- Purpose: connects the back of a spraying drone's liquid tank to the rear one of the three load cells that weigh it.
- Datum: centre of the load cell's top face; x across, y forward, z up.
- Load cell: level face 28 (x) by 18 (y), M4 threads at x ±8, y 0.
- Tank: a 24 mm boss with an upright face at y 18 and an M5 thread at x 0, z 40. The tank's wall lies at y 28.
- Assembly: the seat is screwed to the cell first; the tank is then lowered in front of it, and its screw comes from behind.
- Room: a 72 mm wide gap in the tail cover.
- Load at the boss: 140 N down and 100 N fore or aft.
- Pesticide splashes, hosing, 0 to 40 °C.
- Quantity: 20,000 a year.

The load has to turn from an upright boss face to a level cell 40 mm below, so the seat is an angle bracket. A folded sheet bracket would do, but would need separate stiffening. Moulding PA6-GF30 includes the ribs.

The 4 mm base widens from the cell toward the tank and meets an upright wall that is 4.35 mm thick at its foot and tapers upward. Without ribs, 100 N at 36 mm above the base would put 3.6 N m on a 60 mm wide wall, or 19 N/mm². Two gussets at x ±15 brace it up to about 43 mm, past the screw. They also leave the way free for a driver to both M4 screws and to the tank's screw between them.

The holes are 4.5 and 5.5 mm, which lets the tank find its place before the screws are tightened. The 5.5 mm hole is cut from y 13, because the tapered wall reaches back to y 13.98 at the hole's lower edge: a cut from y 14 would leave a film up to 0.02 mm thick over its lower half.

CAD program (CadQuery, mm):

```python
"""Rear seat."""

import math
import cadquery as cq

CROSS_Y = 320
TANK_REAR = -292
CELL_HEAD = [(-8, 0), (8, 0)]
SEAT_SCREW_Z = 40
SEAT_WALL = 4
TANK_BOSS = 10

wall = TANK_REAR + CROSS_Y - TANK_BOSS

# Floor
floor = (
    cq.Sketch()
    .polygon([(-16, -11), (16, -11), (34, wall + 0.1), (-34, wall + 0.1), (-16, -11)])
    .vertices("<Y")
    .fillet(4)
    .reset()
    .vertices(">Y")
    .fillet(1.5)
    .reset()
)
part = cq.Workplane("XY").placeSketch(floor).extrude(4, taper=1)

# Upright wall, its front face tapered
upright = (
    cq.Workplane("XZ", origin=(0, wall, 0))
    .polyline([(-30, 2), (30, 2), (27, 36), (12, 50), (-12, 50), (-27, 36)])
    .close()
    .extrude(5)
    .edges("|Y")
    .filter(lambda e: abs(e.Center().z - 36) < 0.1)
    .fillet(10)
    .edges("|Y and >Z")
    .fillet(8)
)
taper = (
    cq.Workplane("YZ")
    .polyline([(wall - 6, 4), (wall - 4.35, 4), (wall - 3.85, 55), (wall - 6, 55)])
    .close()
    .extrude(40, both=True)
)
part = part.union(upright).cut(taper)

# Ribs, sloped 28 degrees from upright
slope = math.tan(math.radians(28))
ribs = (
    cq.Workplane("XY", origin=(0, 0, 3))
    .pushPoints([(x, wall - 14) for x in (-15, 15)])
    .rect(3.4, 24)
    .extrude(41, taper=0.6)
)
front = (
    cq.Workplane("YZ")
    .polyline([(-20, 0), (-7 - 4 * slope, 0), (-7 + 46 * slope, 50), (-20, 50)])
    .close()
    .extrude(40, both=True)
)
part = part.union(ribs.cut(front))

# Cell head holes
part = part.cut(cq.Workplane("XY").pushPoints(CELL_HEAD).circle(4.5 / 2).extrude(4))

# Seat screw; starts 1 mm farther back, clear of the wall's taper
screw = (
    cq.Workplane("XZ", origin=(0, wall - SEAT_WALL - 1, SEAT_SCREW_Z))
    .circle(5.5 / 2)
    .extrude(-8)
)
result = part.cut(screw)
```
